A carriage that moves up and down must push a sliding holder in front of it, and this part is the finger between them. Let x point back and y up, from the line of the carriage's side threads: M3 at y 3 and 20, 3 mm dowels at y -5 and 27.5. The finger passes a 4.5 mm wide slot in a sheet at x = -27 to -25.5. It enters a pocket in the holder, 7.5 wide and 8.25 high about y = 20, with a 1.2 mm chamfered mouth at x = -27.5 and its floor at x = -39.5. The holder is pushed on by hand and may be 3.5 mm too high or low. It tilts on its guide if it is pushed near the pocket's mouth, so the force belongs at x = -35 to -31. Expect 125 N either way in a stall. 200 a year.

The slot is narrow and the load stands on edge, which suits a flat blade. I take 3 mm stainless 304, laser-cut: it leaves 0.75 mm at each side of the slot and wears well in the pocket.

The blade is 8 mm high, with 0.25 mm of play in the pocket. From the land's far end to the root is 29.5 mm, so 125 N gives 3,690 / 32 = 115 MPa, against a yield near 205. A 4 mm fillet eases the root.

The nose narrows to 3 mm over 4 mm of length. With the pocket's chamfer it finds its way from 3.8 mm off. Behind it a 3 mm land carries the load, and then the blade is relieved by 0.4 mm top and bottom, so it can't bear near the pocket's mouth.

The upper dowel sits in a reamed hole. The lower one has a slot, 3.02 x 5 mm, so the distance between dowels needn't match exactly. The slot is milled to width after the laser, which holds only about 0.1 mm.

The part in OpenSCAD (millimetres):

```openscad
/* Arm. */

$fn = 96;

SPINE_FACE = 36;
SPINE_T = 6;
SPINE_BACK = SPINE_FACE + SPINE_T;
ARM_T = 3;
ARM_HEIGHT = 8;
ARM_AT = 265;
ARM_TIP = 20;
ARM_NOSE = 4;
ARM_POINT = 3;
// an arm bears only on the land behind its nose, clear of the pocket's mouth
ARM_LAND = 3;
ARM_WAIST = 5;
ARM_RELIEF = 0.4;
AXIS_DEPTH = 77;
SLIDER_TOP = 13;
KEYWAY_DEPTH = 1;
CARRIAGE_AT = 245;
CARRIAGE_T = 9;
CARRIAGE_BASE = SPINE_BACK - KEYWAY_DEPTH + SLIDER_TOP - AXIS_DEPTH;
ARM_SCREWS = [3, 20];
ARM_DOWELS = [-5, 27.5];
ARM_ROOT = 10;
ARM_ROOT_R = 1;
ARM_FILLET = 4;
DOWEL_D = 3;
// the upper dowel places an arm; the lower one, in a slot along their line, keeps it from turning
DOWEL_SLOT_LENGTH = 5;
DOWEL_SLOT_WIDTH = DOWEL_D + 0.02;
CLEAR_3 = 3.4;
eps = 0.01;

ARM_LINE = CARRIAGE_BASE + CARRIAGE_T / 2;
ARM_DEPTH = AXIS_DEPTH + ARM_LINE;

// A point of an arm, from the line of its screws: x toward the back, y up.
function on_arm(depth, height) = [depth - ARM_DEPTH, height - CARRIAGE_AT];

// Fills the corner between the -x and +y directions.
module corner_fillet(r) {
    difference() {
        translate([-r, -eps]) square([r + eps, r + eps]);
        translate([-r, r]) circle(r);
    }
}

module arm_outline() {
    land = ARM_TIP + ARM_NOSE + ARM_LAND;
    full = ARM_HEIGHT / 2;
    waist = ARM_HEIGHT / 2 - ARM_RELIEF;
    edge = [
        [ARM_DEPTH, full],
        [land + ARM_WAIST + ARM_RELIEF, full],
        [land + ARM_WAIST, waist],
        [land + ARM_RELIEF, waist],
        [land, full],
        [ARM_TIP + ARM_NOSE, full],
        [ARM_TIP, ARM_POINT / 2]
    ];

    translate([0, (ARM_DOWELS[0] + ARM_DOWELS[1]) / 2])
        offset(r = ARM_ROOT_R)
            square([ARM_ROOT - 2 * ARM_ROOT_R,
                    ARM_DOWELS[1] - ARM_DOWELS[0] + ARM_ROOT - 2 * ARM_ROOT_R], center = true);
    polygon(concat(
        [for (p = edge) on_arm(p[0], ARM_AT + p[1])],
        [for (i = [len(edge) - 1 : -1 : 0]) on_arm(edge[i][0], ARM_AT - edge[i][1])]
    ));
    translate(on_arm(ARM_DEPTH - ARM_ROOT / 2, ARM_AT))
        for (m = [0, 1])
            mirror([0, m]) translate([0, full]) corner_fillet(ARM_FILLET);
}

module arm_holes() {
    for (y = ARM_SCREWS)
        translate([0, y]) circle(d = CLEAR_3);
    translate([0, ARM_DOWELS[1]]) circle(d = DOWEL_D);
    translate([0, ARM_DOWELS[0]])
        hull()
            for (s = [-1, 1])
                translate([0, s * (DOWEL_SLOT_LENGTH - DOWEL_SLOT_WIDTH) / 2])
                    circle(d = DOWEL_SLOT_WIDTH);
}

linear_extrude(ARM_T, center = true)
    difference() {
        arm_outline();
        arm_holes();
    }
```
